Design the outer shell of a small motor's stator. It holds the iron ring, joins it to the front flange and passes 20 W outwards, through a film of soft gap filler, into a housing bored to 32.4.

Zero is the shell's rear edge. The iron is 31.025 across, from 8.2 to 36.2. The flange's spigot, also 31.025, enters from 38 to 41, and has a groove 1 wide and 0.3 deep starting at 39.2 for fixing. Its rim, 32 across, has a notch 3.05 wide and 1 deep at 0 degrees.

Behind the iron, the stator's moulding has two keyways 2.45 wide, at 30 and 270 degrees (anticlockwise from the front), with floors at radius 14.9. The moulding's rear edge is level with the shell's. It has an opening 11 wide at 90 degrees for a connector, and two lugs 3.6 wide at 210 and 330 degrees. A spring pushes the stator rearwards with 15 N. Peak torque is 0.15 N m, and the iron can run 100 K above room temperature. We build 3,000 a year.

The shell must grip the iron when hot and still be thin enough for the housing. A tube would need a close bore along its full length. A flat blank of 0.5 mm 304, laser cut and rolled round the iron, closes to its size.

The outside is 32, and the free bore 31.0 against 31.025 of iron. That stretches the wall to 193,000 × 0.025 / 31 = 156 MPa. Heating by 100 K takes about 0.016 of the grip, so some remains. Two jigsaw lobes hook the seam together, but with 0.1 or more of play, and the wall stretches by only π × 0.025 = 0.08 round the iron. So the shell must be held drawn tight while 14 spot welds lock the seam.

Two tabs, 2.4 wide, are pressed in by 0.55 behind the iron. They enter the keyways and hold the stator against both the spring and the torque. At the front, a tongue 3 wide and 0.9 long sits in the rim's notch, and the plain wall over the groove can be crimped into it. The rear edge has three notches, one 11 wide at the moulding's opening and two 4 wide at its lugs.

The model, in CadQuery:

```python
"""Motor can. Drawn tight on the stack, it is spot welded across its seam, and its two tabs are pressed in behind the stack."""

import math
import cadquery as cq

LENGTH = 75
FRONT_T = 4
FRONT_X = LENGTH - FRONT_T
CAN_D, CAN_T, CAN_X = 32, 0.5, 29
RIM_T = 1
CAN_L, CAN_BORE = FRONT_X - RIM_T - CAN_X, CAN_D - 2 * CAN_T
SEAM_ANGLE, SEAM_GAP = 154, 0.1
SEAM_MIDDLE, LOBE_H, HOOK_DEPTH = 21.1, 6.3, 1.4
LOBE = [(1.9, 0, 2.5), (3.5, -HOOK_DEPTH, 1.5), (6.1, -HOOK_DEPTH, 1), (4, 1.7, 2), (4, LOBE_H, 3.8),
        (13.2, LOBE_H, 3.8), (13.2, 1.7, 2), (11.1, -HOOK_DEPTH, 1), (13.5, -HOOK_DEPTH, 0.8), (14.4, 0, 1.5)]
WELD_D, WELD_DEPTH = 1.2, 0.1
WELDS = [(SEAM_MIDDLE + side * u, v) for u, v in ((1, 0), (4.6, -1.2), (5.4, 5.4), (11.8, 5.4), (12.5, -1.2), (15.3, 0), (16.3, 0)) for side in (-1, 1)]
SHUT = [SEAM_MIDDLE + u for u in (-8.6, 8.6, 13.9)]  # middles of the stretches between welds that have no gap
CAN_NOTCHES = [(90, 11), (210, 4), (330, 4)]  # angle, width
CAN_NOTCH_DEPTH = 1.2
TAB_ANGLES, TAB_W, TAB_L, TAB_IN, TAB_SLOT = (30, 270), 2.4, 3, 0.55, 0.4  # they key the stator, and hold it against the spring
TONGUE_W = 3
TONGUE_L = 0.9
STACK_X = 37.2


def polar(radius, angle, y=0, z=0):
    return y + radius * math.cos(math.radians(angle)), z + radius * math.sin(math.radians(angle))


def seam_edge(bend=lambda v: v):
    """The jigsaw edge of the flat can."""
    corners = [(SEAM_MIDDLE - u, v, r) for u, v, r in reversed(LOBE)] + [(SEAM_MIDDLE + u, v, r) for u, v, r in LOBE]
    points = [cq.Vector(u, bend(v)) for u, v in [(-1, 0), *[(u, v) for u, v, _ in corners], (CAN_L + 1, 0)]]
    edge = cq.Workplane("XY").moveTo(points[0].x, points[0].y)
    for before, corner, after, (*_, r) in zip(points, points[1:], points[2:], corners):
        back, onward = (before - corner).normalized(), (after - corner).normalized()
        setback = r / math.tan(back.getAngle(onward) / 2)
        start, end = corner + back * setback, corner + onward * setback
        edge = edge.lineTo(start.x, start.y).tangentArcPoint((end.x, end.y), relative=False)
    return edge.lineTo(points[-1].x, points[-1].y).wire()


TAB_ROOT = STACK_X - CAN_X - TAB_L
AXIS = (0, 0, 0), (0, 0, 1)

radius, middle = (CAN_D - CAN_T) / 2, (LOBE_H - HOOK_DEPTH) / 2
bend = lambda v: radius * math.sin((v - middle) / radius)
edge, facing, crater = seam_edge(bend), SEAM_ANGLE - math.degrees(middle / radius), (WELD_D ** 2 / 4 + WELD_DEPTH ** 2) / (2 * WELD_DEPTH)
slit = (
    cq.Sketch()
    .face(edge.offset2D(SEAM_GAP / 2).val())
    .push([(u, bend(v)) for u, v in WELDS])
    .circle(WELD_D / 2 - SEAM_GAP, mode="s")
)

outer_x, inner_x = (math.sqrt(d ** 2 - TAB_W ** 2) / 2 for d in (CAN_D, CAN_BORE))
tab = (
    cq.Workplane("XY", origin=(0, 0, TAB_ROOT))
    .moveTo(inner_x, -TAB_W / 2)
    .lineTo(outer_x, -TAB_W / 2)
    .threePointArc((CAN_D / 2, 0), (outer_x, TAB_W / 2))
    .lineTo(inner_x, TAB_W / 2)
    .threePointArc((CAN_BORE / 2, 0), (inner_x, -TAB_W / 2))
    .close()
)
pressed_in = cq.Vector(-TAB_IN, 0, TAB_L)
tab = cq.Workplane(obj=cq.Solid.extrudeLinear(tab.val(), [], pressed_in))
window = cq.Workplane("XY", origin=(0, 0, TAB_ROOT)).box(
    CAN_D, TAB_W + 2 * TAB_SLOT, TAB_L + TAB_SLOT, centered=(False, True, False)
)

can = cq.Workplane("XY").circle(CAN_D / 2).circle(CAN_BORE / 2).extrude(CAN_L + TONGUE_L)
can = can.cut(
    cq.Workplane("XY", origin=(0, 0, CAN_L))
    .circle(CAN_D)
    .moveTo((CAN_D - 1) / 2, 0)
    .rect(CAN_D - 1, TONGUE_W)
    .extrude(TONGUE_L)
)
can = can.cut(
    cq.Workplane(cq.Plane((0, 0, 0), (0, 0, 1), (*polar(1, facing), 0)))
    .placeSketch(slit)
    .extrude(CAN_D)
    .solids()
    .filter(lambda s: all(abs(s.Center().z - u) > 0.5 for u in SHUT))
)
for angle, width in CAN_NOTCHES:
    notch = cq.Workplane("XY", origin=(CAN_D / 2, 0, 0)).box(4, width, CAN_NOTCH_DEPTH, centered=(True, True, False))
    can = can.cut(notch.rotate(*AXIS, angle))
for angle in TAB_ANGLES:
    can = can.cut(window.rotate(*AXIS, angle)).union(tab.rotate(*AXIS, angle))
for u, v in WELDS:
    weld = cq.Workplane("XY", origin=(CAN_D / 2 + crater - WELD_DEPTH, 0, u)).sphere(crater)
    can = can.cut(weld.rotate(*AXIS, SEAM_ANGLE - math.degrees(v / radius)))

result = can
```
